A welding robot carries its wire on a spool that turns on a fixed 20 mm steel spindle. We need the rotating hub between them, 400 a year. Heights count from the bracket's face. A felt brake washer, 60 mm across, ends at 11. The spool's back must lie at 19. A spring presses the hub on the felt with 145 to 190 N. The spring, its washers (30 mm at most) and a lock nut sit round the spindle from height 80 to 127, and a socket must reach the nut from the front.

Two spools must fit: one with a 52 mm bore whose core ends 80 mm from its back, and one 103 mm wide with a bore of 50.5 to 53. Both are driven at a radius of 44.5 mm by a steel pin, 8 × 20 mm. A hand nut, M48 × 3 and 18 mm thick, holds them. The load is 20 kg, and the wire is live at welding voltage.

Acetal runs dry on a steel spindle and insulates the live wire from it, so the hub is turned from acetal bar and needs no bush. The 20.2 mm bore is 69 mm long. Under 200 N it sees 200/(20×69) = 0.14 MPa on average.

A 110 mm flange, 8 mm thick, runs on the felt and backs the spool. The 50 mm seat enters the smallest bore. The short-cored spool needs the nut at height 99, so the thread starts at 97, behind a 44 mm relief. The wide spool puts the nut between 122 and 140, so the thread runs to 142. Inside, a 32 mm pocket takes spring and lock nut and leaves 6 mm of wall at the relief.

The driving pin is pressed into a 7.9 mm hole, 6 mm deep, and stands on a shoulder, so a badly aimed spool can't push it through. A 4 mm vent lets the air out.

CAD program (FreeCAD, mm):

```python
"""Spool hub."""

import math

import FreeCAD as App
import Part
from FreeCAD import Vector

Z = Vector(0, 0, 1)
JIG_POINT = math.tan(math.radians(31))  # height of a drill's point over its radius: 118 degrees in a jig
REAM = 0.2
ACETAL_FIT = 0.1  # a pin that is pressed into acetal is so much larger than its hole

CARRIER_PIN = (8, 20)  # the driving pin's diameter and length
SPOOL_W = 100
SPOOL_FROM = 19
SPOOL_DISH = 20
SPOOL_SEAT = 50
SPOOL_WIDEST = 103
DRIVE_R = 44.5
SPINDLE_D = 20
SPINDLE_FLANGE_T = 9
HUB_THREAD = (48, 3)
DRAG_WASHER = (21, 60, 2)
END_WASHER = (10.5, 30, 2.5)

HUB_FROM, HUB_JOURNAL_END, HUB_FLANGE = SPINDLE_FLANGE_T + DRAG_WASHER[2], 80, 110
NUT_FROM = SPOOL_FROM + SPOOL_W - SPOOL_DISH
NUT_T = 18
HUB_RELIEF, HUB_TIP, RELIEF_D = (NUT_FROM - 8, NUT_FROM - 2), SPOOL_FROM + SPOOL_WIDEST + NUT_T + 2, HUB_THREAD[0] - 4

lead = 0.7
flange_r = HUB_FLANGE / 2
seat_r = SPOOL_SEAT / 2
thread_r = HUB_THREAD[0] / 2
relief_r = RELIEF_D / 2
journal_r = (SPINDLE_D + 0.2) / 2
washer_r = (END_WASHER[1] + 2) / 2

# The half section, from corners (r, height)
HUB_SECTION = [
    (journal_r + lead, HUB_FROM),
    (flange_r - lead, HUB_FROM),
    (flange_r, HUB_FROM + lead),
    (flange_r, SPOOL_FROM - lead),
    (flange_r - lead, SPOOL_FROM),
    (seat_r, SPOOL_FROM),
    (seat_r, HUB_RELIEF[0]),
    (relief_r, HUB_RELIEF[0]),
    (relief_r, HUB_RELIEF[1]),
    (thread_r, HUB_RELIEF[1]),
    (thread_r, HUB_TIP - lead),
    (thread_r - lead, HUB_TIP),
    (washer_r + lead, HUB_TIP),
    (washer_r, HUB_TIP - lead),
    (washer_r, HUB_JOURNAL_END),
    (journal_r + lead, HUB_JOURNAL_END),
    (journal_r, HUB_JOURNAL_END - lead),
    (journal_r, HUB_FROM + lead),
]
points = [Vector(r, 0, z) for r, z in HUB_SECTION]
hub = Part.Face(Part.makePolygon(points + points[:1])).revolve(Vector(0, 0, 0), Z, 360)

# Blind reamed hole for the driving pin, with a vent through the flange
pin_d, pin_depth = CARRIER_PIN[0] - ACETAL_FIT, 6
pin_bottom = Vector(DRIVE_R, 0, SPOOL_FROM - pin_depth)
DRIVE_PIN_VENT = Part.makeCylinder(2, SPOOL_FROM - HUB_FROM, Vector(DRIVE_R, 0, HUB_FROM))
DRIVE_PIN = Part.makeCylinder(pin_d / 2, pin_depth, pin_bottom)
drill_point = Part.makeCone(pin_d / 2, 0, (pin_d - REAM) / 2 * JIG_POINT, pin_bottom, -Z)

hub = hub.cut(DRIVE_PIN_VENT).cut(DRIVE_PIN.fuse(drill_point))

result = hub
Part.show(result)
```
